A hot-air tunnel dryer stands on a row of portal frames, and this beam is the bottom member of each. It fits between two posts whose inner faces are 1,271.9 mm either side of its middle; their centre lines are at 1,310 mm, and they are 50.8 mm wide along the dryer. Each post brings down up to 10 kN. M24 levelling studs come up at 1,150 mm either side of the middle and reach 30 mm above the beam's underside. Each screws through a tapped steel pad, 50.8 mm wide, 25.4 mm thick and 90 mm long, which is welded under the beam and carries it. Insulating board lies on top, 101.6 mm above the underside, and keeps the 200 °C lining off the frame. We need 180 a year.

The feet stand inside the posts, so each end of the beam is a short cantilever: 10 kN x 160 mm = 1.6 kN m over the foot. I use S235 box section, 50.8 x 101.6 x 3 mm, standing on edge. It matches the posts' width and the height of the board. With the stud hole taken out of the lower wall its section modulus is about 16,600 mm3, which gives 96 MPa.

The beam is sawn square to 2,543.8 mm so that it butts between the posts for welding. Two 25 mm holes, drilled in a jig through the lower wall only, clear the M24 studs. The hollow above leaves the studs room to be adjusted, and the upper wall stays whole under the board.

The part in build123d (millimetres):

```python
"""Floor beam. It lies along Z, about its middle, with its underside toward -Y."""

from build123d import *

SKIN = 1.9
ONE = 25.4
TWO = 50.8
THREE = 76.2
FOUR = 101.6
BOX_2X4 = (TWO, FOUR, 3)
CLEAR = {5: 5.5, 6: 6.6, 8: 9, 10: 11, 12: 13.5, 16: 17.5, 20: 22, 24: 25}
TUNNEL_HALF = 1350
BOARD = ONE  # insulation between the hot liner and every member of the frame
STUD_Y = TUNNEL_HALF - SKIN - THREE / 2
ROOM_HALF = STUD_Y - THREE / 2 - BOARD
FOOT_Y = 1150
FOOT_THREAD = 24
BOTH = (1, -1)
section = BOX_2X4
length = 2 * (ROOM_HALF + BOARD)
holes = [((0, -FOUR / 2, s * FOOT_Y), (0, -1, 0), CLEAR[FOOT_THREAD], 2 * BOX_2X4[2]) for s in BOTH]

w, h, wall = section
with BuildPart() as piece:
    with BuildSketch():
        RectangleRounded(w, h, 2 * wall)
        RectangleRounded(w - 2 * wall, h - 2 * wall, wall, mode=Mode.SUBTRACT)
    extrude(amount=length / 2, both=True)
    for point, normal, d, depth in holes:
        with Locations(Plane(point, z_dir=normal)):
            Hole(d / 2, depth)

result = piece.part
```
